At the minus end of an AA cell in a toy's hand control, a contact has to hold a coil spring, pass its current to a wire and slide into a moulded slot from above. From the cell's axis, the slot's floor is 5.5 mm down and the cover that shuts it 6.4 mm up; the slot is 11.2 mm wide and 0.4 mm thick, and its lips lie 1 mm over each side edge of the contact. The spring, of 0.5 mm wire and 5 mm outside diameter, sits on the axis and presses with 5 N; a 0.9 mm wire comes through a notch in the slot's back, 3 mm wide and open at the top, and is soldered on 4.8 mm above the axis, the current reaches 1.4 A when the motor stalls, the air is ordinary room air, and 100,000 are made a year.

A flat plate backed by the slot is all that 5 N needs. It is stamped from 0.3 mm steel strip, which leaves 0.1 mm of play in the slot. Steel is cheaper than brass and carries 1.4 A over these few millimetres easily. Nickel plating keeps it from rusting and lets it take solder.

The plate is 11 mm wide and 11.7 mm high. It stands on the slot's floor and ends 0.2 mm under the cover, so it can't climb out. The corners are rounded by 0.8 mm to find the slot.

A collar is drawn up from the plate on the cell's axis. It is 4.05 mm across, a little over the spring's 4 mm inside, and 0.7 mm high. That is 0.2 mm more than the wire, so its edge can be crimped over the end coil.

The 1.5 mm hole for the wire lies 4.8 mm above the axis. That leaves 1.5 mm between hole and spring, which keeps solder off the coils. The same hole locates the strip in the die.

The part in CadQuery (millimetres):

```python
"""Minus contact. Its back lies on z = 0, y is up and the cell's axis is the z axis."""

import cadquery as cq

STRIP, CONTACT_W, CONTACT_UP, CONTACT_DOWN, CONTACT_CORNER = 0.3, 11, 6.2, 5.5, 0.8  # plates: width, and height from the cell's axis
COLLAR_H = 0.7  # the collar holds the spring
TAG_HOLE = 1.5
TAG_UP = 4.8
SPRING_WIRE = 0.5
SPRING_D = 5
COLLAR_BORE = SPRING_D - 2 * SPRING_WIRE + 0.05 - STRIP

result = (
    cq.Workplane("XY")
    .moveTo(0, (CONTACT_UP - CONTACT_DOWN) / 2)
    .rect(CONTACT_W, CONTACT_UP + CONTACT_DOWN)
    .extrude(STRIP)
    .edges("|Z")
    .fillet(CONTACT_CORNER)
    .moveTo(0, TAG_UP)
    .circle(TAG_HOLE / 2)
    .cutBlind(STRIP)
    .moveTo(0, 0)
    .circle((COLLAR_BORE + STRIP) / 2)
    .extrude(STRIP + COLLAR_H)
    .moveTo(0, 0)
    .circle(COLLAR_BORE / 2)
    .cutBlind(STRIP + COLLAR_H)
)
```
